The player's left ring finger pushes and pulls a trumpet's slide through this part.

- It stands on a 4 mm square rod that runs along the slide. The rod's top face will get a hollow 1 mm deep, cut to fit this part, and the two are soldered.
- Fingers are up to 20 mm thick at the joint, and must slip in and out quickly.
- The finger pulls with up to 40 N along the rod, at mid-height.
- The bell passes 30 mm over the rod's top face.
- It touches skin for hours, and is gold plated.
- 400 a year.

A closed ring takes the finger's force both ways. The opening is 22 mm, which leaves 1 mm all round the thickest finger. The outside is 25 mm. Sunk 1 mm into the rod, the ring stands 24 mm over it and passes 6 mm under the bell.

I cut it from brass tube and turn it, so no joint has to be closed. It is 4 mm wide, like the rod, and the hollow gives a soldered seat nearly 10 mm long.

The wall is 1.5 mm. If one side of the ring took all of the 40 N, with a lever of 11.5 mm from the seat's edge, the stress would be 460 / 1.38 = 333 MPa, with the rounded edges taken off the section. The ring is closed, so the other side shares it. Hard-drawn tube is the right temper, and soft solder doesn't anneal it. All four edges are rounded at 0.5 mm for the skin.

The part in CadQuery (millimetres):

```python
"""Finger ring."""

import cadquery as cq

RING_D = 25
RING_WALL = 1.5
RING_W = 4

r, inside = RING_D / 2, RING_D / 2 - RING_WALL
result = (
    cq.Workplane("XY")
    .circle(r)
    .circle(inside)
    .extrude(RING_W)
    .faces("|Z")
    .edges()
    .fillet(0.5)
)
```
